At the top of the mast's middle stage, one member must hold the two sides square and carry the lifting chains' sheaves. Datum: its lower edge z = 0, truck centreline y = 0, x forward.

Its ends are welded to upright cheeks whose inner faces are at y = ±329 and which reach z = 290. Sheave brackets stand on a level seat at z = 150, from y = 148 to 232 on each side, centred on x = -165. A hose-pulley bracket stands at the same level between y = ±45, from x = -160 to -145.

Each sheave presses down with 28 kN. A load held out sideways racks the stage and puts up to about 11 kN m into one end, in the plane of the tie. Stiffness matters, since any give shows as sway at the forks.

Chains and hose pass close by, and the hose's pulley turns in front of the tie, within y = ±121 and from z = 69 upward, with its rear face at x = -143: stay between x = -212 and -143. One per truck, 300 a year.

Racking bends this tie most at its ends, while the sheaves want a low, level middle. So its depth varies: 150 along the seats, rising to 280 where it meets the cheeks. A flame-cut S355 plate gives that outline in one piece, with no welded-on haunches.

It is 50 thick, from x = -195 to -145, which leaves 2 mm to the hose pulley in front, 5 to the hose itself and 17 to the limit behind. Its length of 658 fills the space between the cheeks.

The rise begins at y = 250 with a radius of 20, so the flat still clears the sheave brackets at 232. At that point the modulus is 50 x 150² / 6 = 187,500 mm³. Taking the full 11 kN m, plus 28 x 0.079 = 2.2 from the sheave, the stress is about 70 MPa.

At the ends the modulus is 3.5 times as large, which stiffens the corners where the frame would otherwise give.

The model, in FreeCAD:

```python
"""Head tie, drawn about the middle of its thickness: x = 0 here is x = -170 in the truck."""

import FreeCAD as App
import Part
from FreeCAD import Vector

RAIL = (160, 60, 22)
RAIL_GAP = 11
OUTER_Y = 460
MIDDLE_Y = OUTER_Y - (RAIL[1] + RAIL_GAP)
FRAME_H = 150  # of the ties that take the twist of a load held sideways
MIDDLE_TIE_T = 50
MIDDLE_TIE_Y = MIDDLE_Y - RAIL[1]
HAUNCH = (250, 130)

half = [(MIDDLE_TIE_Y, 0), (MIDDLE_TIE_Y, FRAME_H + HAUNCH[1]), (MIDDLE_TIE_Y - 15, FRAME_H + HAUNCH[1]), (HAUNCH[0], FRAME_H)]
corners = half + [(-y, z) for y, z in half[::-1]]
points = [Vector(-MIDDLE_TIE_T / 2, y, z) for y, z in corners]
tie = Part.Face(Part.makePolygon(points + points[:1])).extrude(Vector(MIDDLE_TIE_T, 0, 0))

# The feet of the haunches are rounded
feet = [
    e for e in tie.Edges
    if abs(abs(e.CenterOfMass.y) - HAUNCH[0]) < 0.01 and abs(e.CenterOfMass.z - FRAME_H) < 0.01 and abs(e.CenterOfMass.x) < 0.01
]
tie = tie.makeFillet(20, feet)

result = tie
Part.show(result)
```
